This folding blade belongs to the propellers that turn clockwise, seen from above, on a spraying drone; two make one propeller. The motor is matched to a propeller of 584 mm diameter and 224 mm pitch, which gives 81 N at 5,700 rpm. The blade turns on an 8 mm post 28 mm from the shaft's axis, in a space 8 mm high between two washers of 16 mm diameter; a wave washer presses on the upper one, which can yield 0.2 mm. A fixed block ends 15.85 mm from the shaft's axis; the blade must pass it when straight and come to rest against it when folded 90° either way. It meets spray mist, sun and the odd stalk. We need 1,200 a year, matched in weight.

A twisted blade needed 1,200 times a year, all alike in weight, repays a mould. I choose PA6-GF30 for stiffness and toughness.

The root is a flat bar 24 mm wide and 4.4 mm thick, so its flank meets the block squarely when folded. Round the 8.2 mm eye a 15.6 mm boss fills the 8 mm space. A blade of about 38 g pulls with 1.7 kN at top speed, an average of 27 MPa on the eye; local stress is higher and needs a spin test.

Outwards the bar becomes a flat-bottomed aerofoil, about 50 mm wide in plan at its widest and 12 mm at the tip. Its edges end in lands of 1.1 and 0.8 mm, which a mould can fill. The blade rises 8 mm towards the tip, so the centrifugal pull offsets part of the thrust's bending.

The gate sits on a flat in the heel, 0.95 mm from the block, so its stub swings clear.

The part in FreeCAD (millimetres):

```python
"""Blade CW. The origin lies on the post's axis, halfway up the eye; x runs out along the blade, z up."""

import math
import FreeCAD as App
import Part
from FreeCAD import Vector

PROP_D, PROP_PITCH = 584, 224
PIVOT_R = 28
POST_D = 8
ROOT_R = 12
ROOT_PLATE = 4.4
EYE_D, ROOT_T = 15.6, 8  # a boss thickens the eye, at whose edge the stress peaks near 32 MPa in hover and 60 at top speed
GATE_FLAT = 0.8  # the gate lies on a flat of the heel, so that its vestige swings clear of the block
HEEL_X = GATE_FLAT - ROOT_R
BLADE_ROWS = [(12, ROOT_R, -ROOT_R, ROOT_PLATE, 0, 0), (24, 12, -13, 4.4, 0.1, 0), (48, 15, -23, 4.4, 0.7, 0.3), (72, 18, -33, 4.2, 1, 0.8),
              (120, 17, -29, 3.6, 1, 2.2), (180, 13, -21, 2.8, 1, 4.5), (240, 8, -14, 2, 1, 7), (PROP_D // 2 - PIVOT_R, 2, -10, 1.4, 1, 8)]
BLADE_STEP, NOSE_LAND, TAIL_LAND = 12, 1.1, 0.8


def blade_station(x):
    """Leading and trailing edge as (y, z), and the thickness, at x from the pivot."""
    def straight(at):
        at = min(max(at, BLADE_ROWS[0][0]), BLADE_ROWS[-1][0])
        a, b = next((a, b) for a, b in zip(BLADE_ROWS, BLADE_ROWS[1:]) if at <= b[0])
        return [u + (v - u) * (at - a[0]) / (b[0] - a[0]) for u, v in zip(a, b)]

    reach = min(BLADE_STEP, x - BLADE_ROWS[0][0], BLADE_ROWS[-1][0] - x)
    _, lead, trail, thick, share, rise = [(a + 2 * b + c) / 4 for a, b, c in zip(straight(x - reach), straight(x), straight(x + reach))]
    slope = share * PROP_PITCH / (2 * math.pi * (x + PIVOT_R))
    return (lead, rise + lead * slope), (trail, rise + trail * slope), thick, share


BLADE_XS = range(BLADE_ROWS[0][0], BLADE_ROWS[-1][0] + 1, BLADE_STEP)


def blade_section(x):
    """A flat bar at the root, which turns into a flat-bottomed aerofoil as the pitch comes in."""
    lead, trail, thick, share = blade_station(x)
    upper, lower = [], []
    for u in (0, 0.06, 0.15, 0.3, 0.5, 0.75, 1):
        y, z = (a + (b - a) * u for a, b in zip(lead, trail))
        land = NOSE_LAND + (TAIL_LAND - NOSE_LAND) * u
        back = (thick - land) * 2.6 * math.sqrt(u) * (1 - u)
        upper.append(Vector(x, y, z + (1 - share) * thick / 2 + share * (land / 2 + back)))
        lower.append(Vector(x, y, z - (1 - share) * thick / 2 - share * land / 2))
    spline = Part.BSplineCurve()
    spline.interpolate(upper)
    return Part.Wire([
        spline.toShape(),
        Part.makeLine(upper[-1], lower[-1]),
        Part.makeLine(lower[-1], lower[0]),
        Part.makeLine(lower[0], upper[0]),
    ])


def make_root():
    """The root plate, round about the post, with the gate's flat on its heel."""
    z = -ROOT_PLATE / 2
    end_x = BLADE_ROWS[0][0]
    heel_y = math.sqrt(ROOT_R**2 - HEEL_X**2)
    heel_angle = math.acos(HEEL_X / ROOT_R)
    circle = Part.Circle(Vector(0, 0, z), Vector(0, 0, 1), ROOT_R)
    rim = Part.Wire([
        Part.ArcOfCircle(circle, math.pi / 2, heel_angle).toShape(),
        Part.makeLine(Vector(HEEL_X, heel_y, z), Vector(HEEL_X, -heel_y, z)),
        Part.ArcOfCircle(circle, 2 * math.pi - heel_angle, 3 * math.pi / 2).toShape(),
        Part.makeLine(Vector(0, -ROOT_R, z), Vector(end_x, -ROOT_R, z)),
        Part.makeLine(Vector(end_x, -ROOT_R, z), Vector(end_x, ROOT_R, z)),
        Part.makeLine(Vector(end_x, ROOT_R, z), Vector(0, ROOT_R, z)),
    ])
    return Part.Face(rim).extrude(Vector(0, 0, ROOT_PLATE))


def make_blade_ccw():
    eye = Part.makeCylinder(EYE_D / 2, ROOT_T, Vector(0, 0, -ROOT_T / 2))
    bore = Part.makeCylinder(POST_D / 2 + 0.1, ROOT_T + 2, Vector(0, 0, -ROOT_T / 2 - 1))
    root = make_root().fuse(eye).cut(bore)
    aerofoil = Part.makeLoft([blade_section(x) for x in BLADE_XS], True, False, False, 8)
    return root.fuse(aerofoil)


blade = make_blade_ccw().mirror(Vector(0, 0, 0), Vector(0, 1, 0))

result = blade
Part.show(result)
```
